Behind a toy robot's goggles a drum shows one of four printed expressions, and this is the half for one eye, with the drive for both. From the drum's axis and the middle plane of the head, the eye's window runs from 8.4 to 28.2 mm out and is 23 mm high, the room has a radius of 21.3 mm, and a cradle slot 4.3 mm wide supports the part from 29.9 to 31.9 mm out. The other half begins 7 mm beyond the middle plane and is bonded in by a 7 mm long key, 3.3 mm square with one corner missing; in the middle plane a pawl 3 mm wide pushes down, 3.8 to 6.4 mm behind the axis, to turn the drum a quarter at each press, with 4 N as a rule and about 80 N if the drum is held, while a flat leaf 10.4 mm wide, about 4.6 mm from the axis, must settle each face. Yearly need: 60,000.

Picture surface, axle and ratchet have to stay in step, so they are one ABS moulding.

The picture surface is a cup of 20.6 mm radius, 0.7 mm clear of its room, with a wall that thins from 1.4 mm at the floor to 1.2 mm at the rim. The window shows about 68° of it, so four faces at 90° keep their neighbours hidden. The cup opens outward, and one core forms its inside, the 4 mm axle and four thin gussets that brace the axle.

The ratchet is 14 mm long and fills the space between the two eyes, so pawl and leaf both work on the same four teeth. Their points are rounded to a radius of 6.4 mm. The face that the pawl pushes is radial, and the back slopes away. The pawl bears near the tooth's point, about 3 mm out from its 2.5 mm root, so the root is bent more than it is sheared. Spread at 45° from the 3 mm under the pawl to 9 mm of root, the 80 N bends it at 6 × 80 × 3 / (9 × 2.5²) = 26 MPa; ABS yields at about 40 MPa.

The socket for the key also lacks one corner, so the two eyes can be bonded in step only. It runs the length of the ratchet, which cores out the thick middle.

The model, in FreeCAD:

```python
"""Ratchet drum. z runs along the drum's axis, outward from the middle plane of the head; x points to the back and y up."""

import math
import FreeCAD as App
import Part
from FreeCAD import Vector

RIB_DRAFT = 0.6
DRUM_R = 20.6
AXLE_D = 4
DRUM_FROM = 7
DRUM_TO = 29.3
DRUM_WALL = 1.4
DRUM_KEY = 3.3
KEY_FLAT = 1.1
CRADLE_X = (29.9, 31.9)
FACES, TOOTH_R, TOOTH_ROOT, TOOTH_BACK, TOOTH_AT = 4, 7.2, 3, 4.4, 33  # one tooth for each pair of eyes; its point is rounded off to a radius of 6.4

ORIGIN = Vector(0, 0, 0)
X_AXIS = Vector(1, 0, 0)
Z_AXIS = Vector(0, 0, 1)


def slope(degrees):
    return math.tan(math.radians(degrees))


def polar(radius, degrees):
    return radius * math.cos(math.radians(degrees)), radius * math.sin(math.radians(degrees))


def outline(corners):
    """A wire through the corners, each rounded by its radius."""
    ends = []
    for before, corner, after in zip([corners[-1], *corners], corners, [*corners[1:], corners[0]]):
        here = Vector(corner[0], corner[1], 0)
        back = (Vector(before[0], before[1], 0) - here).normalize()
        on = (Vector(after[0], after[1], 0) - here).normalize()
        radius = corner[2] if len(corner) > 2 else 0
        if radius:
            half = math.acos(max(-1, back.dot(on))) / 2
            leg = radius / math.tan(half)
            middle = here + (back + on).normalize() * (radius / math.sin(half) - radius)
            ends.append((here + back * leg, middle, here + on * leg))
        else:
            ends.append((here,))
    edges = []
    for end, following in zip(ends, [*ends[1:], ends[0]]):
        if len(end) > 1:
            edges.append(Part.Arc(*end).toShape())
        edges.append(Part.LineSegment(end[-1], following[0]).toShape())
    return Part.Wire(edges)


def grown(corners, by):
    """The same outline, larger all round. The corners run counterclockwise."""
    out = []
    for before, corner, after in zip([corners[-1], *corners], corners, [*corners[1:], corners[0]]):
        into = Vector(corner[0] - before[0], corner[1] - before[1], 0).normalize()
        on = Vector(after[0] - corner[0], after[1] - corner[1], 0).normalize()
        shift = Vector(into.y + on.y, -into.x - on.x, 0) * (by / (1 + into.dot(on)))
        radius = max(corner[2] + by * math.copysign(1, into.cross(on).z), 0.3) if len(corner) > 2 and corner[2] else 0
        out.append((corner[0] + shift.x, corner[1] + shift.y, radius))
    return out


def oblong(x0, x1, y0, y1):
    return [(x0, y0), (x1, y0), (x1, y1), (x0, y1)]


def prism(corners, z0, z1, draft=0):
    """The outline stands at z0 and widens toward z1 by the draft."""
    start = outline(corners).translated(Vector(0, 0, z0))
    if not draft:
        return Part.Face(start).extrude(Vector(0, 0, z1 - z0))
    end = outline(grown(corners, abs(z1 - z0) * slope(draft))).translated(Vector(0, 0, z1))
    return Part.makeLoft([start, end], True, True)


def turned(profile, start=0):
    """A profile of (radius, z) revolved about z."""
    face = Part.Face(outline(profile)).rotated(ORIGIN, X_AXIS, 90)
    return face.revolve(ORIGIN, Z_AXIS, 360).rotated(ORIGIN, Z_AXIS, start)


def drum_cup():
    """One eye's half of the drum, from the middle of the head outward, with its axle."""
    lean = (DRUM_TO - DRUM_FROM) * slope(RIB_DRAFT)
    floor = DRUM_FROM + DRUM_WALL
    cup = turned([(0, DRUM_FROM), (DRUM_R - lean, DRUM_FROM, 1), (DRUM_R, DRUM_TO), (DRUM_R - DRUM_WALL + 0.2, DRUM_TO), (DRUM_R - DRUM_WALL - lean, floor, 0.5), (AXLE_D / 2 + 0.2, floor),
                  (AXLE_D / 2, DRUM_TO), (AXLE_D / 2, CRADLE_X[1] + 0.3), (AXLE_D / 2 - 0.4, CRADLE_X[1] + 0.7), (0, CRADLE_X[1] + 0.7)], 45)
    side = prism([(1, floor - 0.5), (8, floor - 0.5), (2.6, DRUM_TO - 4), (1, DRUM_TO - 4)], -2, 2).rotated(ORIGIN, X_AXIS, 90)
    gusset = side.common(prism(oblong(0, 9, -0.45, 0.45), DRUM_TO, DRUM_FROM, RIB_DRAFT))
    return cup.fuse([gusset.rotated(ORIGIN, Z_AXIS, turn) for turn in range(0, 360, 90)]).removeSplitter()


def drum_key():
    """A square that lacks one corner, so that the faces of the two eyes go together in step only."""
    corner = DRUM_KEY / math.sqrt(2)
    square = [(KEY_FLAT, KEY_FLAT - corner), (KEY_FLAT, corner - KEY_FLAT), (0, corner), (-corner, 0), (0, -corner)]
    turn = App.Rotation(Z_AXIS, TOOTH_AT + 45)
    return [tuple(turn.multVec(Vector(x, y, 0)))[:2] for x, y in square]


teeth = [corner for k in range(FACES) for turn in [TOOTH_AT + 360 / FACES * k] for corner in ((*polar(TOOTH_BACK, turn - 42), 5), (*polar(TOOTH_R, turn), 0.4), polar(TOOTH_ROOT, turn))]
half = drum_cup()
half = half.fuse(prism(grown(teeth, -DRUM_FROM * slope(RIB_DRAFT)), -DRUM_FROM, DRUM_FROM, RIB_DRAFT)).removeSplitter()
half = half.cut(prism(drum_key(), DRUM_FROM, -DRUM_FROM - 1, RIB_DRAFT)).removeSplitter()

result = half
Part.show(result)
```
